This part closes the rear of a humanoid's hip-turning motor and carries its driver board; 40 are needed a year. Measure from the housing's rear face, backwards positive. The housing is 78 mm outside with a 66 mm bore, and its windings end at -2.5. Eight M3 screws come through it on a 72 mm circle, first at 22.5°, and reach 8.7. The rotor's rear bearing, 15 × 21 × 4, ends at -0.5, with a 0.5 mm wave washer of 15 N behind it. The rotor's encoder ring passes through the cap's middle: its hub is 17 mm across up to 1.3, and its ring 26 mm from there to 4.7. The board, 64 mm across, has its front face at 6.3, two M2 screws 58 mm apart, and needs 5 mm of air in front. A 78 mm lid closes the rear at 10.5, centred in a 66 mm bore, with two M2 screws 71.5 mm apart. Three 1.6 mm phase wires cross 25.5 mm from the axis. Two 2.6 mm supply cores and a thin signal pair leave sideways, opposite them.

Bearing seat, housing spigot and lid bore must share one axis, so I turn the cap from 7075 bar and mill only the pocket and holes. The web is 2.5 mm thick and starts 1 mm behind the windings. The bearing sits in a 25 mm boss with a 21.02 mm bore, so its outer ring can slide against the washer.

The screws arrive from the housing side, so the rim itself is tapped M3, right through its 10.5 mm. Behind the web I mill a 65 mm room and leave two lugs, 6 mm wide. The board rests on these alone, with 5.3 mm of air in front.

A 5.2 mm hole passes the phase wires. The supply leaves by a 7.5 mm radial port midway between two tie screws, about 8.5 mm clear of each thread. The port's axis is 1.3 mm ahead of the board, so the cores can come off the board's edge and go straight out.

CAD program (FreeCAD, mm):

```python
"""Ported end cap K. Origin: the joint's output face, 42.5 ahead of the housing's rear face; z points forward, so backwards is -z."""

import math
import FreeCAD as App
import Part
from FreeCAD import Vector

FLOAT = 0.02
LEAD = 0.3  # lead-in chamfer
PITCH = {2: 0.4}
BEARINGS = {"6702": (15, 21, 4)}
UP = Vector(0, 0, 1)

drive_od = 78
proud = 1  # output face ahead of the bearing's outer ring
ring = 10
spline = 7
tie_pcd = 72
tie_m = 3
ties = 8
stator = 66
stack = 12
wind = 3.5
bearing = "6702"
seat = 66  # bore for the cover
ledge = 52  # bore between the two lugs that carry the board
board_pcd = 58

COVER_T = 2
TRACKS = 5.1
SENSOR_H, SENSOR_GAP = 0.9, 0.7  # the gap strays by 0.3 at most
UNDER_BOARD, LUG_W = 5.3, 6  # air under the board, and the lugs that stand in it
LEAD_WAY = (25.5, 5.2)  # motor leads pass the end cap: radius, hole
SIDE_PORT = (270, 7.5, 1.3)  # cable way round an end cap: angle, bore, and how far its axis lies under the board

shoulder = proud + ring + spline
stack_from = shoulder + 3 + wind
web = stack_from + stack + wind + 1
split = web + 1.5  # housing meets end cap
encoder = web + 1.1  # the shoulder that the motor's encoder ring is screwed against
board = encoder + TRACKS + SENSOR_GAP + SENSOR_H
length = web + 14
floor = board - UNDER_BOARD


def turn(profile):
    """Revolves a profile of (radius, z) about the z axis."""
    points = [Vector(r, 0, z) for r, z in profile]
    face = Part.Face(Part.makePolygon(points + points[:1]))
    return face.revolve(Vector(0, 0, 0), UP, 360)


def deep(*profile):
    """(diameter, depth) of a joint unit as (radius, z)."""
    return [(d / 2, -depth) for d, depth in profile]


def board_room():
    """The air under a joint board, which rests on two lugs and touches no other metal."""
    room = Part.makeCylinder(seat / 2 - 0.5, UNDER_BOARD, Vector(0, 0, -board))
    lugs = [Part.makeBox(20, LUG_W, UNDER_BOARD + 2, Vector(x, -LUG_W / 2, -board - 1))
            for x in (ledge / 2 - 1, -ledge / 2 - 19)]
    room = room.cut(lugs)
    corners = [e for e in room.Edges
               if e.BoundBox.ZLength > UNDER_BOARD - 0.1 and abs(e.CenterOfMass.x) > ledge / 2]
    return room.makeFillet(2.1, corners)


od, end = BEARINGS[bearing][1], length - COVER_T
fit = od + FLOAT

cap = turn(deep(
    (od - 2.5, web + 1.5), (fit, web + 1.5), (fit, web - 2.5 + LEAD), (fit + 2 * LEAD, web - 2.5),
    (od + 4, web - 2.5), (od + 4, web),
    (stator - 2 * LEAD, web), (stator, web + LEAD), (stator, split),
    (drive_od - 2 * LEAD, split), (drive_od, split + LEAD), (drive_od, end - LEAD), (drive_od - 2 * LEAD, end),
    (seat + 2 * LEAD, end), (seat, end - LEAD), (seat, board),
    (ledge, board), (ledge, web + 2.5), (od - 2.5, web + 2.5)))

cuts = [board_room()]

# Tapped holes for the tie screws, right through
for k in range(ties):
    angle = math.radians((k + 0.5) * 360 / ties)
    spot = Vector(tie_pcd / 2 * math.cos(angle), tie_pcd / 2 * math.sin(angle), -end - 1)
    cuts.append(Part.makeCylinder(tie_m / 2, end - split + 2, spot))

# Tapped holes for the cover screws, blind with room under the screw and the tap
screw_m, screw_length = 2, 6
r, pitch = screw_m / 2, PITCH[screw_m]
depth, core = screw_length - COVER_T + 1.5 * pitch, r - pitch / 2
screw_hole = turn([(0, -end), (r, -end), (r, depth - end), (core, depth - end),
                   (core, depth + 2 * pitch - end), (0, depth + 2 * pitch + 0.6 * core - end)])

for side in (1, -1):
    # between the ties
    cuts.append(screw_hole.translated(Vector(side * (tie_pcd - 0.5) / 2, 0, 0)))
    # board screws, through the lugs and the web
    cuts.append(Part.makeCylinder(1, board - web + 2, Vector(side * board_pcd / 2, 0, -board - 1)))

# Motor leads
lead_r, lead_d = LEAD_WAY
cuts.append(Part.makeCylinder(lead_d / 2, floor - web + 2, Vector(0, lead_r, -floor - 1)))

# Side port
port_angle, side_way, under = SIDE_PORT
way = App.Rotation(UP, port_angle).multVec(Vector(1, 0, 0))
start = way * (seat / 2 - 2) + Vector(0, 0, under - board)
cuts.append(Part.makeCylinder(side_way / 2, drive_od / 2, start, way))

for tool in cuts:
    cap = cap.cut(tool)

result = cap.removeSplitter()
Part.show(result)
```
